The 230 V motor drive at the left end of a power switch needs an insulating enclosure, 500 a year, that fills the 100 mm between the mechanism's housing and an end cover, both 240 deep and 156 high with front edges bevelled 3 deep by 15 high. Counted from the mechanism's end and the front face, it must let through three cable plugs, 12 thick: 25.4 wide in the top at (32, 31), and 15.2 and 20.3 wide in the bottom at (59, 31) and (33, 31); a fuse cap that needs a 14 mm hole in the bottom at (87, 34); and, in the front, 89 from that end and 14 above mid-height, a snap-in selector for a 13 x 35 cut-out. A steel plate inside, 29 to 34 from the same end, reaches to 2.7 from the outer faces at top, bottom and back, and the end cover is screwed to the frame within and has six lugs that reach 4 into the enclosure, 2.2 from the outer faces at top, bottom, front and back.

A folded steel box would need earthing and insulation close to live terminals. A moulded sleeve needs neither. Flame-retardant polycarbonate is tough and shrinks evenly, so the large section stays square against its neighbours.

The sleeve is open at both ends and is clamped between mechanism and end cover, so it needs no screws of its own. Two cores meet in the middle. With 0.5° of draft the wall grows from 2.1 mm at the ends to 2.5 in the middle. Where the inner steel plate stands, about 0.3 is left above, below and behind it, so the plate centres the sleeve in height and keeps it from moving forward. The end cover's lugs centre it both in height and in depth.

Slides from the four sides form the outside and all openings, so nothing is machined later. The top plug has 0.5 to 0.75 of play at each side. Two shallow ticks beside the selector mark its positions, and the outer edges of both ends are chamfered by 0.5.

The part in build123d (millimetres):

```python
"""Motor housing. A sleeve, cored from both ends. Its floor has a hole for the fuse's cap.
x = 0 is the middle of its length, with the mechanism's end at x = 50; the front face is at y = -107, and z = 0 is mid-height."""

from build123d import *

DRAFT = 0.5
EDGE = 0.3
POLE_PITCH = 65
MOTOR_W = 100
POLES_X = -48
MOTOR_X1 = POLES_X - POLE_PITCH
MOTOR_X0 = MOTOR_X1 - MOTOR_W
FACE_Y, COVER_T, DECK, SWITCH_BACK = 32, 3, 104, 272
MID_Y = FACE_Y + COVER_T + DECK
FRONT, REAR = FACE_Y - MID_Y, SWITCH_BACK - MID_Y
HALF_H, FLAT_H, SLOPE = 78, 63, 3
HOUSING_WALL = 2.5
RELAY_BOARD_X = -166
RELAY_BOARD_Y = 59
MOTOR_FUSE, FUSE_WINDOW = (34, -47), 14  # the fuse's cap looks out through the housing's floor
MOTOR_PLUGS = [(-145, 1, 5), (-172, -1, 3), (-146, -1, 4)]  # x, top or bottom, poles
PLUG_PITCH = 5.08
PLUG_Y = RELAY_BOARD_Y + 4.3
SELECTOR_X = -202
SELECTOR_Z = 14
SELECTOR_HOLE = (13, 35)
SELECTOR_TICKS = [(SELECTOR_X + 13, SELECTOR_Z + z) for z in (-13, 13)]  # for hand and motor
X, Y, Z = Vector(1, 0, 0), Vector(0, 1, 0), Vector(0, 0, 1)


def outline(points):
    """A closed sketch through (a, b) or (a, b, corner radius)."""
    with BuildSketch() as sketch:
        with BuildLine():
            Polyline([p[:2] for p in points], close=True)
        make_face()
        for p in points:
            if len(p) > 2 and p[2]:
                fillet(sketch.vertices().sort_by_distance((*p[:2], 0))[0], p[2])
    return sketch.sketch


def rects(w, h, places=((0, 0),), r=0):
    with BuildSketch() as sketch:
        with Locations(*places):
            RectangleRounded(w, h, r) if r else Rectangle(w, h)
    return sketch.sketch


def circles(d, places=((0, 0),)):
    with BuildSketch() as sketch:
        with Locations(*places):
            Circle(d / 2)
    return sketch.sketch


def pad(sketch, axis, start, end, draft=0, mode=Mode.ADD):
    """Extrudes a sketch along X (drawn in y, z), Y (x, z) or Z (x, y); with draft it narrows toward the end."""
    plane = Plane.YZ.offset(start) if axis is X else Plane.XZ.offset(-start) if axis is Y else Plane.XY.offset(start)
    way = axis * (end - start)
    solids = [Solid.extrude(plane * face, way) for face in sketch.faces()]
    if draft:
        solids = [solid.draft(solid.faces() - solid.faces().filter_by(plane), Plane(plane.origin, z_dir=way), draft) for solid in solids]
    add(solids, mode=mode)


def pocket(sketch, axis, start, end, draft=0):
    pad(sketch, axis, start, end, draft, Mode.SUBTRACT)


def switch_section(inset=0):
    front, rear, z = FRONT + inset, REAR - inset, HALF_H - inset
    return outline([(front + SLOPE, -z), (rear, -z), (rear, z), (front + SLOPE, z), (front, FLAT_H), (front, -FLAT_H)])


middle = MOTOR_X0 + MOTOR_W / 2
with BuildPart() as part:
    pad(switch_section(), X, -MOTOR_W / 2, MOTOR_W / 2)
    for end in (-MOTOR_W / 2, MOTOR_W / 2):
        pocket(switch_section(HOUSING_WALL - 0.4), X, end, 0, DRAFT)
    for x, side, poles in MOTOR_PLUGS:
        pocket(rects(poles * PLUG_PITCH + 1.5, 13 if side > 0 else 16.5, [(x - middle, PLUG_Y - MID_Y)]), Z, side * HALF_H, side * (HALF_H - 4))
    pocket(circles(FUSE_WINDOW, [(RELAY_BOARD_X - MOTOR_FUSE[0] - middle, RELAY_BOARD_Y + FUSE_WINDOW / 2 - MID_Y)]), Z, -HALF_H, 4 - HALF_H)
    pocket(rects(8, 8, [(s * MOTOR_W / 4, FRONT + SLOPE) for s in (-1, 1)]), Z, HALF_H, HALF_H - 1.2)
    pocket(rects(*SELECTOR_HOLE, [(SELECTOR_X - middle, SELECTOR_Z)]), Y, FRONT, FRONT + 4)
    pocket(Pos(-middle, 0) * rects(9, 0.8, SELECTOR_TICKS), Y, FRONT, FRONT + EDGE)
    chamfer([e for f in part.faces().filter_by(Axis.X) if abs(f.center().X) > MOTOR_W / 2 - 0.1 for e in f.outer_wire().edges()], 0.5)

result = part.part
```
